A motor turns the winding ring of a tape machine through two acetal pinions, and this gear sits on the motor's shaft and drives both. Measured back from the shaft's end, the pinions' teeth (module 1.25, 20°, 20 and 36 of them, on centres 27.5 and 37.5 mm away) occupy the first 6.5 mm, a fixed bracket face lies at 14 mm, and the 5 mm shaft has a flat over 15 mm, 2 mm from its axis. It runs at 1,500 rpm in both directions, lightly greased, with 0.5 N m if the motor stalls; a housing with a 34 mm bore must slide over it at assembly, and 200 are made a year.

The centres fix the tooth count: 2 × 27.5/1.25 − 20 = 24. The tip circle is then 32.5 mm, which passes the 34 mm bore with 0.75 mm all round.

I choose C45, turned and hobbed, then blackened. One pinion may carry the whole stall load of 0.5/0.015 = 33 N. On a 6.5 mm face that bends a tooth with about 33/(6.5 × 1.25 × 0.34) = 12 MPa. Steel is there for the set screw's thread more than for the teeth.

The hub goes behind the teeth, since these must end level with the shaft. It is 14 mm across and 6.5 mm long, which leaves 1 mm to the bracket, so a feeler sets the gear's place. An M3 set screw bears on the flat, in 4.5 mm of thread.

CAD program (CadQuery, mm):

```python
"""Drive gear. Z = 0 is the teeth's rear face, 6.5 mm behind the shaft's end; +Z points toward that end."""

import math
import cadquery as cq


def polar(r, angle):
    return r * math.cos(math.radians(angle)), r * math.sin(math.radians(angle))


SHAFT_EDGE = 0.3
MODULE, PRESSURE_ANGLE, BACKLASH = 1.25, 20, 0.08
DRIVE_TEETH = 24
TEETH_W = 6.5
DRIVE_HUB_D = 14
DRIVE_HUB_H = 6.5


def pitch_r(teeth):
    return MODULE * teeth / 2


SHAFT_D = 5


def gear_outline(teeth, phase=0):
    """Involute spur teeth, one of them centred on phase."""
    pitch, pressure = pitch_r(teeth), math.radians(PRESSURE_ANGLE)
    base, root, tip = pitch * math.cos(pressure), pitch - 1.25 * MODULE, pitch + MODULE
    low = max(base, root)

    def half(r):
        roll = math.acos(min(base / r, 1))
        return math.degrees((math.pi * MODULE / 2 - BACKLASH) / (2 * pitch) + math.tan(pressure) - pressure - math.tan(roll) + roll)

    radii = [low + (tip - low) * f for f in (0, 0.12, 0.35, 0.65, 1)]
    outline = cq.Workplane("XY").moveTo(*polar(root, phase - half(low)))
    for k in range(teeth):
        mid = phase + 360 * k / teeth
        if root < low:
            outline = outline.lineTo(*polar(low, mid - half(low)))
        outline = (
            outline
            .spline([polar(r, mid - half(r)) for r in radii[1:]], includeCurrent=True)
            .threePointArc(polar(tip, mid), polar(tip, mid + half(tip)))
            .spline([polar(r, mid + half(r)) for r in radii[-2::-1]], includeCurrent=True)
        )
        if root < low:
            outline = outline.lineTo(*polar(root, mid + half(low)))
        outline = outline.threePointArc(
            polar(root, mid + 180 / teeth), polar(root, mid + 360 / teeth - half(low))
        )
    return outline.close()


hub = cq.Workplane("XY").circle(DRIVE_HUB_D / 2).extrude(-DRIVE_HUB_H)

gear = (
    gear_outline(DRIVE_TEETH)
    .extrude(TEETH_W)
    .union(hub)
    .faces(">Z").workplane(origin=(0, 0, 0)).hole(SHAFT_D)
)

# The edges of the hub's end, and the bore's mouth in the gear's face
gear = gear.faces("<Z").edges().chamfer(SHAFT_EDGE)
gear = gear.faces(">Z").edges(cq.selectors.RadiusNthSelector(0)).chamfer(SHAFT_EDGE)

# M3 set screw on the shaft's flat
set_screw = (
    cq.Workplane("YZ", origin=(0, 0, -DRIVE_HUB_H / 2))
    .circle(3 / 2)
    .extrude(DRIVE_HUB_D / 2)
)

result = gear.cut(set_screw)
```
